A toy robot, 165 mm tall and driven by two wheels, rocks backward when it starts hard; this part must catch it on the floor before it leans 3°, taking up to 10 N upward at its rear edge. In mm from the middle of the robot (y forward, z up from the floor), the wheels touch at y = 5 and the heels end at y = -38, and the part is carried by two upright covers whose inner faces stand at x = ±18.9. Each cover is 1.1 thick and offers a 2.6 hole at y = -23, z = 11, through which a 2.3 tapping screw reaches in to x = ±13.3, and a slot 3.7 long and 2.6 high, centred at y = -32.25, z = 12.3; the toy runs on hard indoor floors, where the part must clear the ground by 1 mm, and 100,000 are needed a year.

The part gets every fall backward, so it is moulded in PP, which bends where a stiffer plastic might crack. A curved wall 64 mm wide runs behind both heels. Its foot is 1.2 mm above the floor at y = -47, so the robot leans atan(1.2 / 52) = 1.3° before it touches.

The wall is 1.1 mm thick and leans 6°, which also lets it slip off its core. Two arms, 1.6 mm thick and 5 mm high, run forward along the covers. Each ends in a boss for the screw, and has a tongue in the slot, so that the arm cannot turn about its screw. With 5 N per arm, the bending at the tongue is 5 × 14.75 = 74 N mm, or 11 MPa. Toward the hoop the arms rise to its top edge and stiffen it. The screw holes lie across the mould's opening and need two slides.

CAD program (build123d, mm):

```python
"""Heel hoop. Stops a fall backward. Each arm takes the screw of a gear cover, and has a tongue in a slot of that cover."""

import math
from build123d import *

THIN_WALL = 1.1
DRAFT = 1
RIB_DRAFT = 0.6
PILOT = 1.8
SIDE = Plane.YZ  # outlines are (y, z), heights are x
PLAN = Plane.XY
RIM_X = 20
COVER_X = RIM_X - THIN_WALL
COVER_SCREW = (-23, 11)
HOOP_HALF, HOOP_FOOT, HOOP_TOP, HOOP_LEAN = 32, 1.2, 24, 6
HOOP_ARM, HOOP_TONGUE, HOOP_BOSS_X = (8.5, 13.5), (-34, -30.5, 2.4), 11.7  # the arm's foot and top; the tongue's y, y and thickness


def outline(corners, inset=0.0):
    """A closed wire through corners (a, b, radius), moved inward by inset."""
    if sum(p[0] * q[1] - q[0] * p[1] for p, q in zip(corners, [*corners[1:], corners[0]])) < 0:
        corners = corners[::-1]
    points, rounds = [Vector(c[0], c[1]) for c in corners], []
    for before, here, after, corner in zip([points[-1], *points], points, [*points[1:], points[0]], corners):
        come, go = (here - before).normalized(), (after - here).normalized()
        turn = math.atan2(come.cross(go).Z, come.dot(go))
        inward = (Vector(-come.Y, come.X) + Vector(-go.Y, go.X)).normalized()
        tip = here + inward * (inset / math.cos(turn / 2))
        radius = max(corner[2] - math.copysign(1, turn) * inset, 0.25) if len(corner) > 2 and corner[2] else 0
        reach, bulge = radius * math.tan(abs(turn) / 2), math.copysign(radius / math.cos(turn / 2) - radius, turn)
        rounds.append((tip - come * reach, tip + inward * bulge, tip + go * reach, go))
    edges = []
    for (start, middle, end, go), following in zip(rounds, [*rounds[1:], rounds[0]]):
        if (end - start).length > 1e-6:
            edges.append(Edge.make_three_point_arc(start, middle, end))
        run = (following[0] - end).dot(go)
        if run < -1e-6:
            raise ValueError(f"corner radii overlap at {end}")
        if run > 1e-6:
            edges.append(Edge.make_line(end, following[0]))
    return Wire(edges)


def rect(a0, a1, b0, b1, radius=0):
    return [(a0, b0, radius), (a1, b0, radius), (a1, b1, radius), (a0, b1, radius)]


def slope(height, angle=DRAFT):
    return abs(height) * math.tan(math.radians(angle))


def stack(plane, levels, smooth=False):
    """A loft through levels (height, corners, inset)."""
    return Solid.make_loft([plane.offset(height) * outline(corners, inset) for height, corners, inset in levels], ruled=not smooth)


def pad(plane, corners, start, end, draft=DRAFT, inset=0.0, edge=0.0, bevel=None):
    """An extrusion that narrows from start to end. Its end has a round edge, or a bevel (height, width)."""
    if not draft and not bevel:
        solid = Solid.extrude(Face(plane.offset(start) * outline(corners, inset)), plane.z_dir * (end - start))
    else:
        knee = end - math.copysign(bevel[0], end - start) if bevel else end
        levels = [(start, corners, inset), (knee, corners, inset + slope(knee - start, draft))]
        solid = stack(plane, levels + ([(end, corners, levels[1][2] + bevel[1])] if bevel else []))
    if edge:
        solid = solid.fillet(edge, solid.faces().sort_by(Axis(plane.origin, plane.z_dir))[-1 if end > start else 0].edges())
    return solid


def turned(plane, at, profile):
    """A revolve of profile (radius, height, corner radius) about the plane's normal through at."""
    if profile[0][0] and profile[-1][0]:
        profile = [(0, profile[0][1]), *profile, (0, profile[-1][1])]
    return plane.location * Pos(at[0], at[1]) * Solid.revolve(Face(Plane.XZ * outline(profile)), 360, Axis.Z)


def bore(plane, at, d, mouth, end, lead=0.25, draft=0):
    """A pin hole with a lead-in at its mouth."""
    way, foot = math.copysign(1, end - mouth), (d / 2 - slope(end - mouth, draft), end)
    return turned(plane, at, [(d / 2 + lead, mouth - way * 0.05), (d / 2 + lead, mouth), (d / 2, mouth + way * lead), foot] if lead else [(d / 2, mouth), foot])


def screw_hole(plane, at, mouth, end):
    return bore(plane, at, PILOT, mouth, end, draft=RIB_DRAFT)


def cut(*tools):
    add(list(tools), mode=Mode.SUBTRACT)


def hoop_skin(inset=0.0, foot=HOOP_FOOT, top=HOOP_TOP):
    corners = [(-HOOP_HALF, -10), (-HOOP_HALF, -43, 4), (0, -49.7, 125), (HOOP_HALF, -43, 4), (HOOP_HALF, -10)]
    return pad(PLAN, corners, foot, top, draft=HOOP_LEAN, inset=inset + math.copysign(slope(foot - HOOP_FOOT, HOOP_LEAN), foot - HOOP_FOOT))


def over_hoop_arms():
    """All that lies above the hoop's arms, which rise to its top edge at their roots."""
    return pad(SIDE, [(-60, HOOP_TOP), (-42.5, HOOP_TOP), (-35.5, HOOP_ARM[1]), (10, HOOP_ARM[1]), (10, 50), (-60, 50)], -60, 60, draft=0)


(first, last, thick), (foot, top), (y, z) = HOOP_TONGUE, HOOP_ARM, COVER_SCREW
with BuildPart() as hoop:
    add(hoop_skin())
    cut(hoop_skin(THIN_WALL, HOOP_FOOT - 1, HOOP_TOP + 1), pad(SIDE, [(-38.7, 0), (0, 0), (0, 25), (-37.9, 25)], -40, 40, draft=0))
    for side in (1, -1):
        arm = pad(PLAN, rect(side * (COVER_X - 1.6), side * COVER_X, -48, y), HOOP_TOP, foot, draft=RIB_DRAFT, inset=-slope(HOOP_TOP - top, RIB_DRAFT))
        add([(arm & hoop_skin(0.8, top=HOOP_TOP + 1)) - over_hoop_arms(), pad(PLAN, rect(side * (COVER_X - 1), side * (RIM_X + 0.3), first, last), top, top - thick, draft=RIB_DRAFT),
             pad(PLAN, rect(side * HOOP_BOSS_X, side * COVER_X, y - 2.5, y + 2.5), top, foot, draft=RIB_DRAFT)])
        cut(screw_hole(SIDE, COVER_SCREW, side * COVER_X, side * (HOOP_BOSS_X + 1)))

result = hoop.part
```
